This part closes a drone's battery pack for good. Measure from the middle of the tub's front edge: x across, y aft, z up from the rim, in mm.

The tub is 31.4 wide and 70.7 long, with 1.1 walls, 1 mm corner radii and a plain rim, which is open at the connector and for about 18 in the middle of the rear. The rim is given as welded, without its energy director, the ridge that ultrasonic welding melts. It is moulded in flame-retardant ABS, and the lid must meet UL 94 V-0 too. A bulkhead crosses it at y = 6.7 to 7.8. Ahead of that stands a connector, 13 wide and centred, which comes to 0.2 below the rim. So does the circuit board at its back, 28.6 wide, at y = 3.6 to 4.4. Behind the bulkhead lie two pouch cells, 28 wide; they end 1.35 below the rim and need that room to swell.

The closed pack slides front first into a bay whose roof is 1.3 above the rim. Owners must not be able to open it. Volume: 60,000 a year.

Owners must not get in, so the lid is welded on ultrasonically. That calls for the tub's own material, ABS V0, injection moulded. The grade must be listed as V-0 at 1.0 mm or thinner; many reach it only in thicker walls.

It is a flat plate of 31.4 x 70.7 x 1.0 mm. With the bay's roof 1.3 mm above the rim, that leaves 0.3 for sliding. The top front edge is bevelled, 0.8 mm long and 0.2 high, so it doesn't catch on the way in.

The rim is plain, so the lid must locate itself before welding. Two long tongues run just inside the side walls, with less than 0.1 mm of play. They are only 0.35 mm deep, which leaves 1.0 mm over the edges of the cells. Two short tongues behind the front wall, with the rear ends of the long ones, set the lid lengthwise. No cells lie there and the circuit board stands 1.4 mm behind them, so these can be 0.8 mm deep, and they stop 7 mm from the centre to clear the connector. The gate goes on the rear edge, away from the sliding sides.

The energy director stands on the tub's rim, so the lid stays flat where it meets the rim and needs no ridge of its own. Until it melts, a ridge of the usual 0.25 mm or so leaves the long tongues only 0.1 mm deep in the tub, so the welding nest must guide the lid's rear end too.

The model, in FreeCAD:

```python
"""Pack lid. The origin lies 25.4 aft of the tub's front edge and 36.9 below its rim."""

import FreeCAD as App
import Part
from FreeCAD import Vector

RIB = 1.0
PLAY = 0.1
FAR = 200
SIDES = (1, -1)
PACK_HALF = 15.7
PACK_FRONT = -25.4
PACK_REAR = 45.3
PACK_TOP = 37.9
PACK_WALL = 1.1
PACK_CHAMFER = 0.8
LID_THICK = 1.0
BULKHEAD_Y = -18.7


def across(outline, half=FAR / 2):
    """A side view (y, z) drawn right across the body."""
    points = [Vector(-half, y, z) for y, z in outline]
    face = Part.Face(Part.makePolygon(points + points[:1]))
    return face.extrude(Vector(2 * half, 0, 0))


def brick(x0, x1, y0, y1, z0, z1):
    return Part.makeBox(abs(x1 - x0), abs(y1 - y0), abs(z1 - z0), Vector(min(x0, x1), min(y0, y1), min(z0, z1)))


PACK_RIM = PACK_TOP - LID_THICK

lid = brick(-PACK_HALF, PACK_HALF, PACK_FRONT, PACK_REAR, PACK_RIM, PACK_TOP)
lid = lid.makeFillet(1, [e for e in lid.Edges if e.BoundBox.ZLength > LID_THICK / 2])
lid = lid.cut(across([(PACK_FRONT, PACK_TOP - 0.2), (PACK_FRONT + PACK_CHAMFER, PACK_TOP), (PACK_FRONT, PACK_TOP)]))

tongues = []
for side in SIDES:  # tongues that locate it for welding
    x = PACK_HALF - PACK_WALL - 0.08
    tongues.append(brick(side * x, side * (x - RIB), BULKHEAD_Y + PACK_WALL + 0.5, PACK_REAR - PACK_WALL - PLAY, PACK_RIM - 0.35, PACK_RIM))
    tongues.append(brick(side * 7, side * x, PACK_FRONT + PACK_WALL + PLAY, PACK_FRONT + PACK_WALL + PLAY + RIB, PACK_RIM - 0.8, PACK_RIM))

result = lid.multiFuse(tongues).removeSplitter()
Part.show(result)
```
